The job is a slim upright that carries the shoulder of a 10 g walking robot above its frame. There are two in each robot, so 40 a year.

The datum is the cross pin at the foot; the shoulder pin lies 47.5 mm above it on the same axis. At each end the part goes into a blind round socket of 2.6 mm bore. The lower socket runs from 4.5 to 10.2 mm, the upper one from 36.0 to 41.4 mm. Both floors are vees with 45° flats, 0.9 mm apart at the heights of 4.5 and 41.4 mm, and lie in one plane. They must fix the shoulder's direction, with no jig at assembly.

Pull wires behind the part bend it at the lower socket's mouth with about 80 N mm each stroke, and 150 if an arm is blocked. Every gram counts, because the whole robot may weigh no more than 15.

Bending at the lower socket's mouth decides the material. A 2.5 mm rod has a section modulus of 1.53 mm³, so 150 N mm gives 98 MPa, and the ordinary stroke 52. A softwood dowel would break at the first figure. Bamboo, at roughly 130 MPa along the grain, holds. Steel would too, but at about ten times the weight.

Dowel can be bought at 2.5 mm, which leaves a glue gap of 0.05 mm all round in the sockets, so the part is only sawn to 36.9 mm and has its ends milled. Each end gets two flats at 45°, leaving a tip 0.9 mm wide. Pushed home, the flats bed in the socket's vee and set the rotation. Both wedges are cut in one plane, so the shoulder fitting lines up with the foot by itself. The vee would also take it half a turn round, so the side that guides the wires is turned to the back before it is pushed on.

The part in build123d (millimetres):

```python
"""Post, along z. z = 0 is its lower tip, 4.5 mm above the root pin, which is the cross pin at the foot."""

from build123d import *

DOWEL = 2.5
POST_SPAN = 47.5  # root pin to shoulder pin
LEAD_IN = 0.3  # here only how far the wedges' profile overhangs the dowel on each side; it doesn't change the part
SOCKET_FLOOR = 0.8
WEDGE_TIP = 0.9
ROOT_SOCKET = (4.5, 10.2)  # from the root pin: floor, mouth
POST_SOCKET = (5.3, 11.5)  # from the shoulder pin: closed end, mouth
WEDGE_LENGTH = (DOWEL - WEDGE_TIP) / 2
POST_LENGTH = POST_SPAN - ROOT_SOCKET[0] - POST_SOCKET[0] - SOCKET_FLOOR
ON_BASE = (Align.CENTER, Align.CENTER, Align.MIN)
FROM_EDGE = (Align.CENTER, Align.MIN)
length = POST_LENGTH

with BuildPart() as dowel:
    Cylinder(DOWEL / 2, length, align=ON_BASE)
    with BuildSketch(Plane.XZ):
        Rectangle(DOWEL + 2 * LEAD_IN, length, align=FROM_EDGE)
        chamfer(vertices(), WEDGE_LENGTH + LEAD_IN)
    extrude(amount=DOWEL, both=True, mode=Mode.INTERSECT)

result = dowel.part
```
